Datum: the socket's axis, and the inner face of the bezel's 2.2 mm front wall.

- Job: show a glowing green arc beside a car charger's socket, fed by one LED deep in the case.
- Arc slot in the bezel: 2.95 mm wide, on a 42.8 mm radius, 49° between its end centres, centred on the horizontal. The lens is fixed from behind.
- Free room behind the wall: 39.5 to 45.7 mm from the axis.
- On the way to the LED, at 42.8 mm from the axis: a 4.0 hole from 16.3 to 18.8 behind; a sponge gasket with a 3.0 hole, which must seal on the lens; a 3.8 hole from 20.15 to 23.15.
- LED board face: 27.3 behind. Leave 1.5 for the LED.
- Outdoors, no load.
- Two per charger, 40,000 a year; one shape should serve both sides.

One LED has to feed an arc nearly 40 mm long through a hole of 3.8 mm. The lens is therefore a stem that opens into a fan, moulded in one piece of green PC with polished faces, but for two that are frosted.

The stem is 3.8 mm across at the wall and narrows by 0.6° a side to about 3.3 mm at its end. At the gasket it is about 3.4 mm, so the 3.0 mm hole grips it. It ends 25.3 mm behind the wall, 2 mm above the board.

The fan is 2.5 mm thick, 16 mm deep at the stem and 36 mm wide at the wall, to spread light toward the arc's ends. In front, a 2.8 mm wide arc fills the slot flush with the bezel. A flange 4.6 mm wide and 1.2 mm thick gives the glue its land and hides the gate.

The arc's front and the stem's end are frosted, by spark-eroded faces in the mould. Light that enters PC through a polished flat end runs at most 39° off the stem's axis, so from a fan 12 mm deep it reaches only about 12 mm to each side at the front, while the arc runs 19 mm; and through a polished front one sees a bright spot over the stem, not a glowing arc.

Through a frosted end, light can run up to 51° off the axis, the most that the stem's wall reflects; the stem's taper brings this down to about 47° at the fan. From a 12 mm fan that still reaches only about 15 mm. The 16 mm fan opens from the stem 14.4 mm behind the wall, or 16.6 mm behind the arc's front, so light reaches 1.7 + 16.6 × tan 47° = 19.5 mm, just past the arc's ends. Little of it runs so steeply, so how evenly the arc glows must be seen on a sample. The fan's tip lies inside the stem: beyond 14.8 mm there is only the stem, so the fan clears the cover at 16.3 mm.

The lens is symmetrical about the horizontal, so turning it by 180° makes the opposite one.

The part in OpenSCAD (millimetres):

```openscad
// Arc lens. z from the bezel's inside: arc in front, then a flange, a fan and a stem that reaches the LED.
// The arc's front and the stem's end are frosted, all other faces polished.

$fn = 96;

DEPTH = 82;
DRAFT = 0.6;
FASCIA_T = 2;
COVER_Z = DEPTH - FASCIA_T;
BEZEL_R = 48;
BEZEL_H = 18.5;
BEZEL_WALL = 2.2;
ARC_R = 42.8;
ARC_W = 2.8;
ARC_ANGLE = 49;
STEM_D = 3.6;
FACE_Z = COVER_Z + BEZEL_H;
LIGHT_Z = 71;
eps = 0.01;

// Round boss, d across at z = 0 and narrowing upward.
module cone(d, length, draft = DRAFT) {
    cylinder(h = length, r1 = d / 2, r2 = d / 2 - length * tan(draft));
}

// Arc with round ends, width across at z = 0 and narrowing upward by the draft.
module arc_slot(width, height, draft = 0) {
    r1 = width / 2;
    r2 = r1 - height * tan(draft);

    rotate([0, 0, -ARC_ANGLE / 2])
        rotate_extrude(angle = ARC_ANGLE, $fn = 720)
            polygon([
                [ARC_R - r1, 0], [ARC_R + r1, 0],
                [ARC_R + r2, height], [ARC_R - r2, height]
            ]);

    for (a = [-ARC_ANGLE / 2, ARC_ANGLE / 2])
        rotate([0, 0, a])
            translate([ARC_R, 0, 0])
                cone(width, height, draft);
}

union() {
    // Fan, its top sunk into the flange and its tip inside the stem
    intersection() {
        translate([0, 0, -eps])
            mirror([0, 0, 1])
                arc_slot(ARC_W - 0.3, 17, DRAFT);
        rotate([90, 0, 90])
            linear_extrude(BEZEL_R)
                polygon([[-18, 0], [0, -16], [18, 0]]);
    }

    // Flange
    translate([0, 0, -1.2])
        arc_slot(ARC_W + 1.8, 1.2);

    // Arc in front, its foot sunk into the flange
    translate([0, 0, -eps])
        arc_slot(ARC_W, BEZEL_WALL + eps);

    // Stem, its top sunk into the flange
    translate([ARC_R, 0, -eps])
        mirror([0, 0, 1])
            cone(STEM_D + 0.2, FACE_Z - BEZEL_WALL - LIGHT_Z - eps);
}
```
